The side wall of a small tractor's welded steel hull carries a front wheel on a stub housing. In skid turns the wheel tries to bend the wall in and out. A stiffener is needed inside the wall, just ahead of the hub.

- Datum: inner face of the wall, top of the floor sheet. The roof's underside is 603.2 mm above the floor.
- The wheel axis is 87 mm above the floor and 145 mm behind the stiffener's plane.
- Wheel moment on the wall: up to 2.0 kN·m, shared with a 12.7 mm pad at the hub.
- The wall is 4.8 mm thick, the floor and roof 3.4 mm. Weld beads run along both corners where they meet the wall.
- Hoses and leads pass along the hull. Nothing may stand more than 95 mm in from the wall.
- Inside a painted hull, with some damp and dust.
- 200 a year.

The wall needs depth at right angles to itself, tied to floor and roof, while the middle of the hull stays open. A full bulkhead would block the hoses, so this is a narrow upright strip.

It is laser-cut from 3.04 mm S235 sheet, welded in and powder coated. It is 603 mm high, so it reaches from floor to roof and passes the wheel's moment to both. It stands 60 mm in from the wall, which leaves 35 mm of the permitted depth free.

Welded to the wall, the strip works with it as a T-section. It isn't meant to carry 2.0 kN·m alone. How the moment divides between pad, wall and rib is to be measured on the first hull.

The two corners at the wall are cut off by 10 mm, so that the rib passes over the beads in the hull's corners and seats flat. It has no bends or holes.

CAD program (CadQuery, mm):

```python
"""Wall rib. Braces the side wall beside the front hub, and leaves the middle of the hull open for hoses and leads.

y = 0 is the wall's inner face, and the hull's inside lies toward -y. z counts from the ground: the top of the floor sheet is at z = 263.42.
"""

import cadquery as cq

GA11 = 3.04
GA10 = 3.42
FLOOR_Z = 260
TOWER_Z = 870
FLOOR_TOP = FLOOR_Z + GA10
WALL_RIB_DEEP = 60


low, high = FLOOR_TOP, TOWER_Z - GA10
result = (
    cq.Workplane("YZ")
    .polyline([(-WALL_RIB_DEEP, low), (-10, low), (0, low + 10), (0, high - 10), (-10, high), (-WALL_RIB_DEEP, high)])
    .close()
    .extrude(GA11 / 2, both=True)
)
```
